A small cable outlet is screwed to a flat pad on a motor's encoder cover, and the joint must keep out water jets (IP65). Please design the seal between them.

Measure x from the outlet's front edge and y from its centre line. The outlet's base is 13.5 mm long and 19 mm wide, with 0.8 mm corners. The pad under it is 14.2 x 20.4 mm. Two steel spacers, 3 mm across, cross the joint at x = 9.7, y = ±6.5. They hold the two faces 1.2 mm apart, whatever the screws do. Five thin wires pass through a 5 mm hole in the pad at x = 7.5, y = 0.

Both faces are moulded plastic, so expect slight unevenness. The joint reaches about 100 °C and should seal for the motor's life. 20,000 a year.

Both faces are flat and the gap is fixed at 1.2 mm, so a flat gasket will do, cut from sheet with a simple steel-rule die. Silicone stays elastic at 100 °C and is soft enough to follow moulded faces.

Thickness is the real choice. A 1.5 mm sheet is squeezed by 0.3 mm, or 20%. That leaves something in hand on both sides for the tolerances of sheet and spacers.

The outline follows the outlet's base, 13.5 x 19 mm with 0.8 mm corners, so every wall of the outlet has rubber under it and nothing sticks out.

The spacer holes are 3 mm, a close fit, so the spacers also locate the gasket. At least 1.5 mm of rubber remains between them and the edge. The wire hole is 6 mm, 0.5 mm clear of the pad's hole all round, so squeezed rubber does not press on the wires.

CAD program (CadQuery, mm):

```python
"""Encoder gasket."""

import cadquery as cq

ENCODER_OUTLET = (13.5, 9.4, 4.6, 9.7, 7.5)
OUTLET_W = 19
OUTLET_R = 0.8
OUTLET_SCREW_Y = 6.5
SPACER_D = 3
OUTLET_GASKET_T = 1.5
BUSH_FLANGE_D = 5.8


def outlet_screws(size):
    return [(size[3], side * OUTLET_SCREW_Y) for side in (-1, 1)]


size = ENCODER_OUTLET

gasket = (
    cq.Workplane("XY")
    .box(size[0], OUTLET_W, OUTLET_GASKET_T, centered=(False, True, False))
    .edges("|Z")
    .fillet(OUTLET_R)
)
bush_hole = (
    cq.Workplane("XY")
    .center(size[4], 0)
    .circle(BUSH_FLANGE_D / 2 + 0.1)
    .extrude(OUTLET_GASKET_T)
)
screw_holes = (
    cq.Workplane("XY")
    .pushPoints(outlet_screws(size))
    .circle(SPACER_D / 2)
    .extrude(OUTLET_GASKET_T)
)

result = gasket.cut(bush_hole).cut(screw_holes)
```
